Right leg of a small toy astronaut, sitting with its legs stretched forward. A child swings it through half a turn, and will sometimes force it; it must then come off whole and go back in.

Datum: hip axis at the torso's middle plane; x right, y forward, z up, mm.
- Pelvis: ABS, in two halves that meet at y 0 and are held by one screw at z 11.5. Outer face x 2.4. Hole 3.8 across from there to x 1.3, then 4.4 across inward. Ribs in the hole, one in each half, leave 3.4 clear.
- Torso over the thigh: underside at z 3.5, out to x 6.1.
- The left leg's pivot comes from the other side; stay 0.5 off the middle plane.
- Seat pan at z −3.5. From it a hexagonal peg, 2.3 over its corners and 3.6 long, rises at x 4.9, y 6, with two corners pointing along x, and should hold the leg.
- Heel: footrest at y 21.7, top at z −6.5.
- Seat cheeks at x 11.
- 60,000 a year.

A forced leg should pop out, so the pivot needs a low catch and a springy material. I mould the leg in acetal with the pivot in one piece. The neck is 3.6 mm, with 0.2 mm of play in the hole, and the ribs bite it by 0.1 mm on each side, which holds the pose. Behind the hole a bead of only 4.2 mm keeps the leg in. Its sloped edge lets it cam out under force. For the way back in, the pin's end is only 3.2 mm across, with a 45° slope from there to the bead's full 4.2 mm at x 1. An end as wide as the neck, 3.6 mm, would butt on the ribs, which leave 3.4.

The pin ends 0.5 mm short of the middle plane, which leaves room for the gate's scar.

Thigh and boot are soft, rounded forms along y, with the toes up and the heel 0.2 mm above the footrest. A slot 2 mm wide under the thigh does two jobs: it cores the thick section, and it grips the seat's peg by the corners. Another pocket hollows the boot from the sole.

The part in CadQuery (millimetres):

```python
"""Right leg."""

from math import copysign, cos, pi, sin, sqrt
import cadquery as cq

DRAFT = 1
PIVOT_PLAY = 0.2
LEAD_IN = 0.3
PELVIS_HALF = 2.4
HIP_PIN, HIP_HEAD = 3.8, 4.2  # a low, sloped bead: a leg that is forced pops out whole, and is pushed back in
HIP_TIP = 3.2  # the pin's end passes between the hip's ribs, which leave 3.4
HIP_GAP = 1  # between the ends of the two hip pins, where their gates are cut off
LEG_X = 5.2
THIGH = [(-3.1, LEG_X, 0, 0.8, 0.9), (-2.5, LEG_X, 0, 1.7, 2), (-1.4, LEG_X, 0, 2.3, 2.8), (0.5, LEG_X, 0, 2.6, 3.2), (5, 5.1, 0, 2.7, 3.3), (10, 4.9, 0, 2.7, 3.1),
         (15, 4.6, 0, 2.9, 3.2), (21.5, 4.4, 0, 2.7, 3)]
BOOT = [(-6.3, 4.3, 23, 1.5, 1.4), (-5.5, 4.3, 23, 2.6, 2.5), (-3.4, 4.3, 22.8, 3.5, 3.5), (0, 4.3, 22.7, 3.8, 3.9), (3.4, 4.3, 23, 3.6, 3.5), (6.1, 4.3, 23.4, 2.8, 2.6),
        (7.2, 4.3, 23.6, 1.6, 1.4)]
LEG_CORE, LEG_CORE_X, SOLE_CORE = (2, 3.2, 17, 1.6), LEG_X - 0.3, (3.6, 8.4, 20.8)


def level(z, u=0, v=0):
    """Level workplane: x and y."""
    return cq.Workplane("XY", origin=(u, v, z))


def across(y, u=0, v=0):
    """Workplane across the leg: x and z."""
    return cq.Workplane("XZ", origin=(u, y, v))


def rounded(width, height, radius):
    return cq.Sketch().rect(width, height).vertices().fillet(radius)


def oval(workplane, u, v, half_u, half_v, fullness=2):
    """An ellipse, or with more fullness a squarer section."""
    swell = lambda t: copysign(abs(t) ** (2 / fullness), t)
    points = [(u + half_u * swell(sin(k * pi / 8)), v + half_v * swell(cos(k * pi / 8))) for k in range(16)]
    return workplane.spline(points, periodic=True, parameters=list(range(17)), makeWire=True).val()


def flowing(plane_at, rows, fullness=2, count=15):
    """Loft of oval sections at even steps, on curves through rows of (station, u, v, half_u, half_v) that never overshoot them."""
    steps = [sqrt((b[0] - a[0]) ** 2 + max(abs(q - p) for p, q in zip(a[3:], b[3:])) ** 2) for a, b in zip(rows, rows[1:])]
    rates = [[(q - p) / h for p, q in zip(a, b)] for a, b, h in zip(rows, rows[1:], steps)]
    slopes = [rates[0], *([2 * p * q / (p + q) if p * q > 0 else 0 for p, q in zip(a, b)] for a, b in zip(rates, rates[1:])), rates[-1]]
    sections = []
    for i in range(count):
        run, k = i * sum(steps) / (count - 1), 0
        while k < len(steps) - 1 and run > steps[k]:
            run, k = run - steps[k], k + 1
        t, h = run / steps[k], steps[k]
        station, *row = [(1 + 2 * t) * (1 - t) ** 2 * a + t * (1 - t) ** 2 * h * p + t * t * (3 - 2 * t) * b + t * t * (t - 1) * h * q
                         for a, b, p, q in zip(rows[k], rows[k + 1], slopes[k], slopes[k + 1])]
        sections.append(oval(plane_at(station), *row, fullness))
    return cq.Workplane(obj=cq.Solid.makeLoft(sections))


def headed_pin(start, neck_end, neck_start, pin, head, collar, collar_end, slope=0, tip=0):
    """Section of a limb's pivot along x: head, neck and collar. With a slope the head is a bead that cams out, and with a narrower tip it cams in."""
    r = (pin - PIVOT_PLAY) / 2
    return [(start, 0), (start, (tip or head) / 2), (neck_end - slope, head / 2), (neck_end, r),
            (neck_start, r), (neck_start, collar / 2), (collar_end, collar / 2), (collar_end, 0)]


thigh = flowing(across, THIGH, 2.3, 19)
boot = flowing(level, BOOT, 2.6)
pivot = (
    cq.Workplane("XY")
    .polyline(headed_pin(HIP_GAP / 2, PELVIS_HALF - 1.1, PELVIS_HALF + 0.1, HIP_PIN, HIP_HEAD, 5, LEG_X - 0.8, LEAD_IN, HIP_TIP))
    .close()
    .revolve(360, (0, 0, 0), (1, 0, 0))
)

width, start, end, top = LEG_CORE
leg_core = level(top, LEG_CORE_X, (start + end) / 2).placeSketch(rounded(width, end - start, 0.8)).extrude(-6, taper=-DRAFT)
hip_core = level(top - 0.6, LEG_X + 0.3, 0).circle(1.6 / 2).extrude(-6, taper=-DRAFT)
sole_core = across(SOLE_CORE[2], BOOT[3][1], 0.4).placeSketch(rounded(*SOLE_CORE[:2], 1.5)).extrude(-8, taper=-DRAFT)

result = thigh.union(boot).union(pivot).cut(leg_core).cut(hip_core).cut(sole_core)
```
